A rear arm of a spraying drone ends in a 40 mm aluminium tube, and this part anchors that tube between two frame plates 50 mm apart. Take the tube's axis, midway between the plates, and the middle of the part as datum. Four M4 bolts pass through plates and part at ±18 mm along the tube and ±24.5 mm across it. A 5 × 55 mm dowel crosses the tube at the datum, tilted 20° from the plates' plane, and fixes both the arm's reach and the tilt of its folding hinge. The rotor's 230 N of lift, 795 mm out, brings 183 N·m. The left arm mirrors the right one. The joint is never taken apart and gets wet with pesticide. Yearly need: 600.

The section is the same all along the tube, so I extrude it in 6061-T6, saw it to 50 mm, then bore and drill. Black anodising protects it from the pesticide; the dowel hole is reamed after that, so the coat doesn't tighten the dowel's press fit. The reamer leaves this hole bare, so the tube's adhesive also fills it over both ends of the dowel, which lie about 3 mm deep. It is 50 mm high, to fill the gap, and 58 mm wide. At that width each bolt hole has about 2.4 mm of metal toward the flank and toward the bore, and 1.9 mm where it passes the corner pockets.

The tube is bonded in a 40.1 mm bore, which leaves 0.05 mm all round for adhesive; a 0.6 mm chamfer at each end leads it in. Around the bore a ring about 3 mm thick remains, with small pockets in the four corners to save mass.

The dowel hole is reamed at 20° through the middle, clear of the bolts at ±18. Since everything else is symmetrical, the same block turned end for end serves the other side.

CAD program (FreeCAD, mm):

```python
"""Rear block."""

import FreeCAD as App
import Part
from FreeCAD import Vector

TUBE_D = 40
REAR_ROLL = 20
FIT_HOLE = 4.2
SHEET, FRAME_GAP = 2, 50
BLOCK_LENGTH = 50
BLOCK_W = 58
BLOCK_RING = 23
BLOCK_BOLTS = [(x, y) for x in (-18, 18) for y in (-24.5, 24.5)]
STUB_BOND = 0.1
LEAD_IN = 0.6
DOWEL_D = 5


def aim(point, way):
    """A place whose z axis points along way."""
    return App.Placement(point, App.Rotation(Vector(0, 0, 1), way))


AFT = Vector(0, 1, 0)


def bar(width, height):
    return Part.makeBox(BLOCK_LENGTH, width, height,
                        Vector(-BLOCK_LENGTH / 2, -width / 2, -height / 2))


def rod(radius):
    return Part.makeCylinder(radius, BLOCK_LENGTH,
                             Vector(-BLOCK_LENGTH / 2, 0, 0), Vector(1, 0, 0))


def lengthwise(shape):
    return [e for e in shape.Edges if e.BoundBox.XLength > BLOCK_LENGTH / 2]


def block_body(bore=TUBE_D + STUB_BOND):
    voids = bar(TUBE_D + 1, FRAME_GAP - 2 * SHEET)
    voids = voids.cut(rod(BLOCK_RING))
    voids = voids.cut(bar(BLOCK_W, 28))
    voids = voids.cut(bar(20, FRAME_GAP))
    body = bar(BLOCK_W, FRAME_GAP)
    body = body.makeFillet(1.5, lengthwise(body))
    body = body.cut(rod(bore / 2))
    for void in voids.Solids:
        body = body.cut(void.makeFillet(0.8, lengthwise(void)))
    return body


def dowel_place(roll):
    turn = App.Placement(Vector(0, 0, 0), App.Rotation(Vector(1, 0, 0), roll))
    return turn * aim(Vector(0, 0, 0), AFT)


roll = REAR_ROLL

block = block_body()
bore_edges = [e for e in block.Edges
              if isinstance(e.Curve, Part.Circle)
              and abs(2 * e.Curve.Radius - TUBE_D - STUB_BOND) < 0.01]
block = block.makeChamfer(LEAD_IN, bore_edges)

for x, y in BLOCK_BOLTS:
    block = block.cut(Part.makeCylinder(FIT_HOLE / 2, 2 * FRAME_GAP, Vector(x, y, -FRAME_GAP)))

dowel = Part.makeCylinder(DOWEL_D / 2, 2 * BLOCK_W, Vector(0, 0, -BLOCK_W))
block = block.cut(dowel.transformed(dowel_place(roll).toMatrix()))

result = block
Part.show(result)
```
